Thin-walled oil tanks and boxes on an underwater machine need threaded seats for vent and drain plugs, and one pipe needs the same seat for a pressure gauge: 14 places a machine, 56 a year. Each seat is centred on a 14 mm hole in a steel wall 5 to 8 mm thick, flat except on the pipe, which is 219 mm across; plug and gauge have M12x1.5 threads, at least 12 mm long; the plug sits on a 17 mm collar and the gauge on a hexagon 27 mm across flats, each with a sealing ring. Pressure stays within 1 bar either way, and the outside is seawater.

A 5 mm wall holds little more than three turns of a 1.5 mm thread, so the thread needs metal of its own. A ring 12 mm long gives the plug its whole thread, eight turns.

The outside is 28 mm. That carries the gauge's hexagon across its flats with 0.5 mm to spare on each side; only the corners, 31 mm across, overhang, well outside an M12 sealing ring. It also leaves 7 mm of metal outside the 14 mm hole for the weld to heat without touching the thread. On the pipe a flat foot of this width stands off by only 14² / 219 = 0.9 mm at its edge, which a fillet weld fills. One piece therefore serves all 14 places.

It is sawn slightly over length from round S355 bar, then faced to 12 mm, drilled through and tapped in one clamping, so that the sealing face is smooth and square to the thread; a sawn face would leak under the sealing ring. Bar of the right diameter needs no turning on its outside, and the steel welds to the walls without preheat.

The model, in build123d:

```python
"""Plug boss."""

from build123d import *

PLUG_BOSS = (28, 12, 12)


def disc(d):
    return Face(Wire.make_circle(d / 2))


def plate(face, t, holes=None, windows=()):
    """A flat piece on z = 0; holes: {diameter: points}."""
    with BuildPart() as part:
        extrude(face, amount=t, dir=(0, 0, 1))
        for d, points in (holes or {}).items():
            with Locations(*points):
                Hole(d / 2)
        for window in windows:
            extrude(window, amount=t, dir=(0, 0, 1), mode=Mode.SUBTRACT)
    return part.part


def ring(d, bore, t, holes=None):
    return plate(disc(d), t, {bore: [(0, 0)], **(holes or {})})


result = ring(*PLUG_BOSS)
```
